This part holds a cement mixer's drum at set tilts. It turns with the handwheel, and a sprung bolt from below locks it. Distances are from the tilt axis.

- It is welded round the handwheel's hub, a tube of 50.8 mm.
- Lock bolt: 14.3 mm in diameter, vertical, straight below the axis. Locked, its tip is 58 mm from the axis; released, 73 mm.
- Locked tilts: 0 and 180 degrees, and 38, 63 and 145 degrees to each side.
- Between these the released bolt must clear it. If the user lets go early, the bolt rides on the edge and drops into the next position.
- A full drum pulls on it with up to 90 Nm.
- Paint, grit and dried splashes must not stop the bolt from entering.
- 3,000 a year.

The bolt's two positions set the profile. A 140 mm disc clears the released tip by 3 mm, and notches 12 mm deep end at 58 mm, where the locked tip rests.

Each of the eight notches is 14.9 mm wide, 0.6 mm more than the bolt, for paint and grit. That play alone lets the drum rock by about a quarter of a degree each way. The mouths are rounded by 1.5 mm to help the bolt in.

The weakest place is the tooth between 38 and 63 degrees, 10.6 mm wide at its root. With the load near its tip, 1,300 N at 10.5 mm gives 13.7 Nm. In 6.35 mm plate the root has 118 mm³, so 116 MPa, about half the yield of S235.

Laser cutting makes the outline, the notches and the 51.1 mm bore in one go, with no indexing on a mill. The disc is welded to the hub and powder coated.

The model, in CadQuery:

```python
"""Index disc. The origin is on the tilt axis; with the drum upright, x points down to the lock bolt."""

from math import hypot
import cadquery as cq

HEAVY = 6.35
SLEEVE_D = 50.8
DISC_D, NOTCH_DEPTH = 140, 12
CONCRETE_TILT, MORTAR_TILT, POUR_TILT = 38, 63, 145  # a notch for each on either side, one upright and one for storage
NOTCHES = [0, 180] + [s * tilt for s in (-1, 1) for tilt in (CONCRETE_TILT, MORTAR_TILT, POUR_TILT)]
LOCK_D = 14.287

disc = cq.Workplane("XY").circle(DISC_D / 2).circle(SLEEVE_D / 2 + 0.15).extrude(HEAVY)

notch = (
    cq.Workplane("XY")
    .box(2 * NOTCH_DEPTH, LOCK_D + 0.6, HEAVY, centered=(True, True, False))
    .edges("|Z")
    .fillet(1)
    .translate((DISC_D / 2, 0, 0))
)
for tilt in NOTCHES:
    disc = disc.cut(notch.rotate((0, 0, 0), (0, 0, 1), tilt))

disc = (
    disc.edges("|Z")
    .filter(lambda e: hypot(e.Center().x, e.Center().y) > DISC_D / 2 - 1)
    .fillet(1.5)
)

result = disc
```
